Our toy monster needs teeth along the front of its lower jaw. Two of these pieces sit side by side there, each on two studs, and they should look like a mirrored pair although we want to mould only one shape.

Datum: midway between the piece's two studs, on top of the jaw plate. The studs are at ±4 mm, 4.9 mm across and 1.8 mm high. The neighbouring piece begins 8 mm to one side. The head's front face is 4.1 mm behind the stud row and starts 9.6 mm up. A finger must reach a switch in that face, in a dish that begins 16 mm up, so stay below it.

Children from school age handle the teeth, and the toy, up to 120 g, may land on them after a 0.75 m fall. Nothing may be sharp. Make it for 40,000 pieces a year.

One shape gives a mirrored pair if its two fangs differ: 8.2 and 5.8 mm high. Turned end for end on the other side of the jaw, the taller fang is outermost on both.

The fangs stand on a tile 3.2 mm high, so the taller ends 11.4 mm above the jaw, well below the finger dish. They are 5.2 mm across at the foot, which leaves at least 1.5 mm to the head behind them. The tips are rounded to about 0.6 mm radius, so they don't prick.

I use ABS for its toughness in a fall. A solid fang would sink and cool slowly, so each is cored from below by a cone, leaving a wall of about 1.3 mm at its foot. The cores draw with the stud room, so a two-plate mould parted at the tile's foot does it all. The low walls press 0.02 mm into the studs, and a post between them locates.

The model, in CadQuery:

```python
"""Fang tile."""

import cadquery as cq

PITCH = 8
PLATE_H = 3.2
STUD_D = 4.9
PLAY = 0.1  # each face stands this far inside its cell of the grid
GRIP_H = 2  # straight band that grips
LIGHT_GRIP = 0.02  # the stiff, low walls press this far into a stud
POST_D = PITCH - STUD_D - 2 * LIGHT_GRIP  # the solid posts under a one-wide piece have no spring, so they only locate it
ROOF = 1.2
DRAFT = 0.6
THICK = PITCH - 2 * PLAY  # the tile's width, across its stud row
FANG_D, FANG_TIP_R, FANG_HEIGHTS = 5.2, 0.5, (8.2, 5.8)


def fang(height):
    base = cq.Vector(FANG_D / 2, 0, 0)
    shoulder = cq.Vector(FANG_TIP_R, 0, height - FANG_TIP_R / 2)
    tip = cq.Vector(0, 0, height)
    profile = cq.Wire.assembleEdges(
        [
            cq.Edge.makeLine(tip, cq.Vector(0, 0, 0)),
            cq.Edge.makeLine(cq.Vector(0, 0, 0), base),
            cq.Edge.makeTangentArc(base, cq.Vector(-0.04, 0, 1), shoulder),
            cq.Edge.makeTangentArc(tip, cq.Vector(1, 0, 0), shoulder),
        ]
    )
    return cq.Workplane("XZ").newObject([profile]).toPending().revolve(360, (0, 0, 0), (0, 1, 0))


# The room under the tile, around its post
underside = (
    cq.Workplane("XY")
    .rect(PITCH + STUD_D - 2 * LIGHT_GRIP, STUD_D - 2 * LIGHT_GRIP)
    .circle(POST_D / 2)
    .extrude(GRIP_H)
)

tile = (
    cq.Workplane("XY")
    .rect(2 * PITCH - 2 * PLAY, THICK)
    .extrude(PLATE_H, taper=DRAFT)
    .cut(underside)
)
for x, height in zip((-PITCH / 2, PITCH / 2), FANG_HEIGHTS):
    core = cq.Solid.makeCone(1.5, 0.7, ROOF + 0.55 * height, cq.Vector(x, 0, GRIP_H))
    tile = tile.union(fang(height).translate((x, 0, PLATE_H))).cut(core)  # cored from below

result = tile
```
